- Closes the back of a door latch and is the floor its bolt slides on.
- Datum: the door's painted MDF face, z = 0, on the knob's axis. The door's edge is at x = -14.5.
- It lies between the door and a cast housing, in a seat 25.6 mm (x) by 27.2 mm (y) and 1 mm deep, centred on the axis. A window 10.6 mm wide runs from the seat out to the door's edge.
- The bolt's runners are at z = 1.1. The front one is 6 mm wide and passes through the window, sliding 6 mm.
- The knob's inner end, 5.2 mm across, turns on the axis and reaches down to z = 0.8.
- A 100 N tug on the shut door presses the front runner down at the door's edge with about 120 N.
- Greased, in a steamy room; 20,000 a year.

The tug is what matters here. At rest only about 2.5 mm of the front runner lies over the door, so 120 N on 6 x 2.5 mm is 8 MPa, enough to risk denting MDF. A steel plate spreads that over the door's face and gives the bolt a hard surface to slide on.

It is stamped from 1 mm mild steel, which fills the seat's depth, and zinc plated. The main part is 25 x 26.6 mm, 0.3 mm clear of the seat on every side. A tongue 9 mm wide runs out through the window to the door's edge, so the runner is supported right up to where the load comes.

A 7 mm hole clears the knob's end, which dips 0.2 mm below the plate's upper face. All outer corners have a 0.8 mm radius. The plate has no fixings, because housing and door trap it.

The model, in CadQuery:

```python
"""Latch plate. Closes the case, and is the floor that the bolt slides on."""

import cadquery as cq

CASE_W = 29
PLAY = 0.2
ROOM_W = 25.6
PLATE_T, PLATE_L, PLATE_HOLE = 1, 26.6, 7  # back plate
NOSE_W = 10

tab = cq.Workplane("XY", origin=(-CASE_W / 2, 0, 0)).box(
    CASE_W / 2, NOSE_W - 1, PLATE_T, centered=(False, True, False)
)

plate = (
    cq.Workplane("XY")
    .box(ROOM_W - 3 * PLAY, PLATE_L, PLATE_T, centered=(True, True, False))
    .union(tab)
    .edges("|Z")
    .fillet(0.8)
    .faces(">Z")
    .workplane(origin=(0, 0, 0))
    .hole(PLATE_HOLE)
)

result = plate
```
